A band saw's upper blade guide hangs from a square post that moves up and down. This part joins the guide's stem to the post's lower end. Positions are from the middle of that end face.

- The post is 25 mm square. Its end has an M6 hole, 11 mm deep, 3 mm to the right, and a 3 mm pin hole 9 mm to the left and 8 mm to the rear.
- The stem is a round bar of 11.95 mm, horizontal from front to rear, with its axis 12 mm below the end face. Its tip reaches 11.5 mm behind the middle.
- The stem must slide to suit the blade's width, then be locked with a hexagon key from the left.
- Feeding wood pushes the guide rearward with up to about 100 N, 36 mm below the end face.
- The guide must not twist on the post.
- Vibration and sawdust. 1,500 a year.

All this part's features are holes, so a block of 28 mm square S235 bar, sawn 22 mm long, is enough. It is drilled, tapped and blackened.

The stem slides in a 12 mm cross bore. An M8 set screw from the left locks it. The 28 mm width leaves 8 mm of thread between face and bore, which houses an M8 x 8 screw completely. At the post's own 25 mm it would stand out by 1.5 mm.

An M6 button screw holds the block to the post. It goes in from below through an 11 mm counterbore that crosses the stem's bore, and its head bears on a 2.5 mm web. Once the stem is in, it lies about 0.3 mm under the head, so the screw cannot fall out. That gap still allows about 0.3 turn at M6's 1 mm pitch, and a few degrees are enough to lose the clamping force on so thin a web. Vibration could thus loosen the block, so the screw is fitted with medium-strength threadlocker on clean threads.

The feed force tips the block about the post's rear edge. The screw then carries 100 N x 36 mm / 12.5 mm = 288 N, little for M6. A 3 mm pin in a hole 7 mm deep stops the block from twisting.

The part in CadQuery (millimetres):

```python
"""Post foot. Holds the upper guide's stem under the post."""

import cadquery as cq

CLEAR = {4: 4.5, 5: 5.5, 6: 6.6, 8: 9, 10: 11, 12: 13}  # clearance holes
POST_LOW = 1156
GUIDE_ZS = (1097, 923)
STEM_Z = 47
GUIDE_STEM_D = 12
FOOT_W, FOOT_H, FOOT_WEB, FOOT_SCREW, FOOT_PIN, FOOT_PIN_DEEP = 28, 22, 2.5, (3, 0), (-9, 8), 7

half, stem = FOOT_W / 2, GUIDE_ZS[0] + STEM_Z - POST_LOW

result = (
    cq.Workplane("XY")
    .box(FOOT_W, FOOT_W, FOOT_H)
    .translate((0, 0, -FOOT_H / 2))
    .edges("|Z")
    .fillet(2)
    .cut(cq.Workplane("XZ").center(0, stem).circle(GUIDE_STEM_D / 2).extrude(half, both=True))
    .cut(cq.Workplane("YZ").center(0, stem).circle(8 / 2).extrude(-half))
    .faces("<Z")
    .workplane(origin=(*FOOT_SCREW, -FOOT_H))
    .cboreHole(CLEAR[6], CLEAR[10], FOOT_H - FOOT_WEB)
    .faces(">Z")
    .workplane(origin=(*FOOT_PIN, 0))
    .hole(3, FOOT_PIN_DEEP)
)
```
